A small gearmotor turns a robot's door through a toothed belt. The belt's pull would bend the motor's short shaft, so the pulley needs a second support at its far end.

Datum: the gearbox face, with z along the shaft and x toward the belt's other pulley.
- A 3 mm deck lies on the gearbox face; M4 threads for this part at x -13, y ±15 are reached through slots in it
- The motor slides 10 mm along x to tension the belt, and the support must stay in line with it
- Pulley: hub 17 mm across from z 4.5, flanges 28 mm across up to z 32.5
- An 8 mm pin turns with the pulley and ends at z 38
- Load on the support: 125 N toward +x
- Another deck lies at z 49
- 1,000 pieces a year

The support has to follow the motor, so it is screwed to the gearbox through the deck's slots and slides with it. I make it a C of 3 mm mild steel, laser-cut and bent twice. It stands on the side away from the belt, which leaves the belt's path open.

The foot's edge is cut to an arc of 20 mm diameter that clears the 17 mm hub, and it has 4.8 mm screw holes that let the bracket settle in line with the pin. Its back is 44 mm wide, because bending is greatest at the lower bend: 125 x 31 = 3.9 N m on 66 mm³, about 59 MPa. Higher up the moment fades, so the top arm narrows to 20 mm.

That arm lies from z 34 to 37, just above the pulley. Its 10 mm hole is reamed for a plain flanged bush with an 8 mm bore. The return bend stands over the foot, so the press brake needs a gooseneck punch. Zinc plating finishes it.

CAD program (CadQuery, mm):

```python
"""Pulley bracket. Bears the far end of the motor's pulley, and slides with the motor."""

import cadquery as cq

DECK_T = 3
CLEAR = {3: 3.4, 4: 4.5, 5: 5.5, 6: 6.6}  # ISO 273, medium
PULLEY_HUB_D = 17
GEARBOX_HOLES = [(35, -15), (35, 15), (-13, -15), (-13, 15)]
STEADY_X = -21.5
STEADY_Z = 34
STEADY_BUSH_D = 10

# The bends have an inside radius of DECK_T and start at STEADY_X
back = STEADY_X - 2 * DECK_T
front = back + DECK_T
foot_end = STEADY_X + 15
shoulder = STEADY_Z - DECK_T - 4

# Foot and upright
foot = (
    cq.Workplane("XZ")
    .moveTo(foot_end, DECK_T)
    .lineTo(STEADY_X, DECK_T)
    .tangentArcPoint((back, 3 * DECK_T), relative=False)
    .lineTo(back, shoulder)
    .lineTo(front, shoulder)
    .lineTo(front, 3 * DECK_T)
    .tangentArcPoint((STEADY_X, 2 * DECK_T), relative=False)
    .lineTo(foot_end, 2 * DECK_T)
    .close()
    .extrude(44 / 2, both=True)
    .edges("|Z and >X")
    .fillet(3)
    .edges("|X and >Z")
    .fillet(3)
)

# Narrower arm over the pulley
arm = (
    cq.Workplane("XZ")
    .moveTo(back, shoulder)
    .lineTo(back, shoulder + 4)
    .tangentArcPoint((STEADY_X, STEADY_Z + DECK_T), relative=False)
    .lineTo(10, STEADY_Z + DECK_T)
    .lineTo(10, STEADY_Z)
    .lineTo(STEADY_X, STEADY_Z)
    .tangentArcPoint((front, shoulder + 4), relative=False)
    .lineTo(front, shoulder)
    .close()
    .extrude(20 / 2, both=True)
    .edges("|Z and >X")
    .fillet(6)
)

hub_hole = cq.Workplane("XY").circle((PULLEY_HUB_D + 3) / 2).extrude(10)
gearbox_holes = (
    cq.Workplane("XY")
    .pushPoints(GEARBOX_HOLES[2:])
    .circle((CLEAR[4] + 0.3) / 2)
    .extrude(10)
)
bush_hole = (
    cq.Workplane("XY", origin=(0, 0, STEADY_Z))
    .circle(STEADY_BUSH_D / 2)
    .extrude(10, both=True)
)

bracket = foot.union(arm).cut(hub_hole).cut(gearbox_holes).cut(bush_hole)

result = bracket
```
